A swinging comb that carries an apple has to be held up until a wedge beside the lane releases it. This part does the holding. From its own pivot, parallel to the lane: the comb's 4 mm square stud, turned to face the pivot and with corners rounded to 0.7, lies 17 outward and 5 up, reaches 6.4 along the lane from mid-saddle, and pulls away from the pivot with 23 N. The pivot sits in two acetal walls, 8.8 to 11.6 either side of mid-saddle, with 4.75 seats open at the top, where barbs narrow the way in to 3.8 and hold what has snapped past them.

The saddle's leg is a flat face 3.5 inboard. The wedge's crest runs 1.3 inboard of the pivot, 29 below it at rest and about 19 when raised, and falls outward at 45°. A small coil spring, 7 across, closes the part with 3.3 N mm. The comb must be able to push past it when it is raised again. It works damp and dry of grease; 4,000 a year.

The stud pulls straight away from the pivot, so I set the hook's bearing face square to that line. The 23 N then has no lever to open the latch, and a weak spring is enough.

The hook is 3.6 mm wide and 5.2 deep behind the stud. With the pull about 5 mm off its middle, bending is 115 N mm over 16 mm³, some 7 MPa, and perhaps twice that in the 1.1 mm throat radius. PA6 bears it, and runs dry on the acetal seats. The nose slopes, so the rising comb lifts it aside.

Below the pivot a lever 5 to 6 mm wide rests on the saddle's leg. Its toe is 6.2 mm long, and its sole is bevelled at 40° over its whole width, so the wedge finds the same slope wherever side play has left it. Hub and 4.5 mm trunnions are cored from both ends. A two-plate mould makes it.

CAD program (FreeCAD, mm):

```python
"""Comb latch. Its hook lies over the comb's stud, which lifts the sloping nose as the comb is raised.

x runs along the lane from mid-saddle, y outward from the lane's middle, and z up; the pivot, from which the brief measures, lies at y = 20.5, z = 10.
"""

import FreeCAD as App
import Part
from FreeCAD import Vector
from math import atan2, cos, degrees, dist, radians, sin, tan

DEEP_DRAFT = 0.6
TRUNNION_D = 4.5
HUB_CORE = 2.1
END_PLAY = 0.2
PLATE_H = 15
LEG_OUT = 17
ROOF_Z = PLATE_H / 2
END_PLATE_IN = 8.6
END_PLATE_T = 3.2
LATCH_AT, LATCH_X, LATCH_HUB, LEVER_HALF = (20.5, 10), (2.8, 5.7), 3, 2.5  # the pivot as (y, z), the lever's two sides along the lane, the hub's radius, and half the lever's width
TOE_R, TOE_Z, TOE_H, TOE_END = 1, -13.3, 0.8, 9
TOE_BEVEL, TOE_TIP_R = 40, 0.6  # the toe's sole falls outward over its whole width, so that the wedge's crest moves it out wherever play has left the two
SPRING_R = 3.5
COMB_STUD = (37.5, 15)
COMB_STUD_HALF = 2
COMB_HOOK_X, COMB_HOOK_BACK, COMB_HOOK_R = 6.4, 5.2, 1.1  # hook and stud reach so far along the lane; the depth of the hook's back, and the radius in its throat

X_AXIS = Vector(1, 0, 0)


def slope(angle):
    return tan(radians(angle))


def bearing(a, b):
    """Direction from a to b, in degrees."""
    return degrees(atan2(b[1] - a[1], b[0] - a[0]))


def wall_faces(point, inner=END_PLATE_IN):
    """How far a cross wall's two faces lie from x = 0 at (y, z)."""
    lean = (abs(point[0]) + max(point[1] - ROOF_Z, 0)) * slope(DEEP_DRAFT)
    return inner + lean, inner + END_PLATE_T - lean


def outline(*corners):
    """A face at x = 0 through corners (y, z) or (y, z, radius)."""
    points = [Vector(0, c[0], c[1]) for c in corners]
    count = len(points)
    bends = []  # each corner's start, end and arc
    for i, c in enumerate(corners):
        p = points[i]
        if len(c) > 2:
            before = (points[i - 1] - p).normalize()
            after = (points[(i + 1) % count] - p).normalize()
            half = before.getAngle(after) / 2
            setback = c[2] / tan(half)
            start, end = p + before * setback, p + after * setback
            crown = p + (before + after).normalize() * (c[2] / sin(half) - c[2])
            bends.append((start, end, Part.Arc(start, crown, end).toShape()))
        else:
            bends.append((p, p, None))
    edges = []
    for i, (start, end, arc) in enumerate(bends):
        if arc:
            edges.append(arc)
        edges.append(Part.LineSegment(end, bends[(i + 1) % count][0]).toShape())
    return Part.Face(Part.Wire(edges))


def hub_core(at, waist=0):
    """Hubs are cored from both ends; the pins meet at x = waist."""
    length = 20
    r = HUB_CORE / 2
    base = Vector(waist, *at)
    return [Part.makeCone(r, r + length * slope(DEEP_DRAFT), length, base, X_AXIS * side) for side in (1, -1)]


def pivot_hub(at, radius, parting):
    """A hub along x between two cross walls, with a trunnion in each; it is thickest at x = parting."""
    inner, outer = wall_faces(at)
    end = outer + 0.5
    trunnions = Part.makeCylinder(TRUNNION_D / 2, 2 * end, Vector(-end, *at), X_AXIS)
    rims = [e for e in trunnions.Edges if isinstance(e.Curve, Part.Circle)]
    parts = [trunnions.makeChamfer(0.3, rims)]
    for side in (1, -1):
        length = inner - END_PLAY - side * parting
        parts.append(Part.makeCone(radius, radius - length * slope(DEEP_DRAFT), length, Vector(parting, *at), X_AXIS * side))
    return parts


def sole(y):
    """Height of the toe's sole at y."""
    return TOE_Z - (y - LEG_OUT) * slope(TOE_BEVEL)


def lever_side(at):
    """The lever from a latch's pivot down to its toe, which rests against the saddle's leg; the spring hooks over its outer edge."""
    y, z = at
    tip = (y + LEVER_HALF, sole(y + LEVER_HALF), TOE_TIP_R)
    return outline((y - LEVER_HALF, z), (LEG_OUT, TOE_Z + TOE_H), (LEG_OUT, TOE_Z, TOE_R), tip, (y + LEVER_HALF, z))


def toe_section(x):
    """The lever's foot at x, drafted from the middle of the lever."""
    inset = (x - sum(LATCH_X) / 2) * slope(DEEP_DRAFT)
    y0, y1 = LEG_OUT + inset, LATCH_AT[0] + LEVER_HALF - inset
    top = TOE_Z + TOE_H - inset
    rise = inset / cos(radians(TOE_BEVEL))
    face = outline((y0, top), (y0, sole(y0) + rise, TOE_R - inset), (y1, sole(y1) + rise, TOE_TIP_R - inset), (y1, top))
    return face.OuterWire.translated(Vector(x, 0, 0))


def slab(face, x0, x1):
    return face.translated(Vector(x0, 0, 0)).extrude(Vector(x1 - x0, 0, 0))


r, reach = COMB_STUD_HALF, dist(LATCH_AT, COMB_STUD) + COMB_STUD_HALF
throat, back = r + 0.4, r + 0.4 + COMB_HOOK_BACK
place = App.Placement(Vector(0, *LATCH_AT), App.Rotation(X_AXIS, bearing(LATCH_AT, COMB_STUD)))
hook = outline((0, -LEVER_HALF), (reach - 11, -1, 3), (reach - 7, throat, 2), (reach, throat, COMB_HOOK_R), (reach, -1.2), (reach + 1, -1.2), (reach + 4.6, r + 1.5, 1), (reach + 0.5, back, 3), (reach - 9, back + 0.4, 6), (0, LEVER_HALF))
hook = hook.transformed(place.toMatrix())

# Hub, lever and arm
lever = slab(lever_side(LATCH_AT), *LATCH_X)
arm = slab(hook, *LATCH_X)
toe = Part.makeLoft([toe_section(LATCH_X[1]), toe_section(TOE_END)], True, True)
hub = pivot_hub(LATCH_AT, LATCH_HUB, sum(LATCH_X) / 2)

# The hook is thicker clear of the spring
spring_room = Part.makeCylinder(SPRING_R + 1.5, 10, Vector(0, *LATCH_AT), X_AXIS)
thick_hook = slab(hook, LATCH_X[1], COMB_HOOK_X).cut(spring_room)

body = lever.multiFuse([arm, toe, thick_hook] + hub).removeSplitter()
for pin in hub_core(LATCH_AT):
    body = body.cut(pin)

result = body.removeSplitter()
Part.show(result)
```
